- Keeps rain and dust out of a drone's parcel hold, round its rear door.
- Datum: the middle of the pod's section; y across, z up.
- It lies on a flat metal frame. The frame's outer edge is at y = ±138.5 at half height and z = 131.5 at the top; the sides lean in 3 degrees above and below half height. The opening's edge is at y = ±128.7 at half height, with its sill at z = -112.5.
- The shut door's flat metal ring stands 4 mm from the frame.
- Two hinge leaves lie on the frame below z = -122.5.
- Latch and hinges can hold at most 80 N of push from it.
- The door opens some twenty times a day.
- Make 100 a year.

The 80 N limit decides the material. The seal is about a metre long, so a firm rubber would push the door open or stall the latch. Soft polyurethane foam, 6 mm thick with its skin, is squeezed by a third in the 4 mm gap and pushes back with about 8 kPa.

At a width of 7.5 mm the area is about 7,300 mm², and the push 58 N. The width also fits the frame's land, which is 9.8 mm wide at the sides.

The ring follows the frame's outline, 3.5 mm inside the pod's outer skin, with the same 3 degree lean. Its lower run is raised to end at z = -122.2, just above the hinge leaves, so it passes them without a notch that could leak. It still lies wholly on the frame below the sill.

It is cut in one piece from sheet by laser. A closed ring has no joint where water could enter, and a new shape costs no cutting die. It is bonded to the frame.

Bare, the ring would keep out dust but not rain: foam this soft is open-celled, and squeezed by only a third it soaks up water and passes it on into the hold. So after cutting, its face toward the door and its outer edge are coated with an unbroken skin of soft silicone rubber, 0.2 mm thick; the inner edge stays bare, so that air can leave. The glue on the frame is neutral-cure silicone, as hardly any other kind holds on the skin, and runs unbroken along the outer edge, so that no water gets in under the skin. The model's sizes include the skin: the foam is 5.8 mm thick and is cut 0.2 mm inside the model's outer edge, as the hinge leaves are only 0.3 mm below the ring. The skin may add at most 80 - 58 = 22 N to the push, which a coated ring has yet to show when pressed to 4 mm.

The model, in FreeCAD:

```python
"""Gasket."""

import math

import FreeCAD as App
import Part
from FreeCAD import Vector

FORM_DRAFT = 3
POD_ROWS = [(152, 140, 133, 15), (175, 139.5, 132, 17), (205, 136, 127.5, 23), (252, 126, 116, 38), (302, 102, 91, 48), (332, 70, 62, 44), (348, 39, 35, 30), (355, 6, 5.6, 5)]
_, POD_W, POD_H, POD_R = POD_ROWS[0]
GASKET_T, GASKET_W, GASKET_SILL = 6, 7.5, -122.2  # soft foam, squeezed by a third with 8 kPa; sizes include a silicone skin, 0.2 thick, on door face and outer edge


def tan(degrees):
    return math.tan(math.radians(degrees))


def rounded_polygon(points, radii):
    """A face with straight sides and a tangent arc at each corner."""
    arcs = []
    for i, (corner, radius) in enumerate(zip(points, radii)):
        back = (points[i - 1] - corner).normalize()
        ahead = (points[(i + 1) % len(points)] - corner).normalize()
        inward = (back + ahead).normalize()
        half_angle = back.getAngle(ahead) / 2
        reach = radius / math.tan(half_angle)
        middle = corner + inward * (radius / math.sin(half_angle) - radius)
        arcs.append((corner + back * reach, middle, corner + ahead * reach))
    edges = []
    for i, (start, middle, end) in enumerate(arcs):
        edges.append(Part.Arc(start, middle, end).toShape())
        edges.append(Part.LineSegment(end, arcs[(i + 1) % len(arcs)][0]).toShape())
    return Part.Face(Part.Wire(edges))


def pod_outline(less, sill=None):
    """The pod's whole section, made smaller all round, or with a higher sill."""
    half, top = POD_W - less, POD_H - less
    low = -top if sill is None else sill
    side = [(half + low * tan(FORM_DRAFT), low), (half, 0), (half - top * tan(FORM_DRAFT), top)]
    points = [Vector(0, y, z) for y, z in side] + [Vector(0, -y, z) for y, z in side[::-1]]
    radius = max(POD_R - less, 3)
    return rounded_polygon(points, [radius, 60, radius, radius, 60, radius])


depth = Vector(-GASKET_T, 0, 0)
outer = pod_outline(3.5, GASKET_SILL).extrude(depth)
inner = pod_outline(3.5 + GASKET_W, GASKET_SILL + GASKET_W).extrude(depth)

result = outer.cut(inner)
Part.show(result)
```
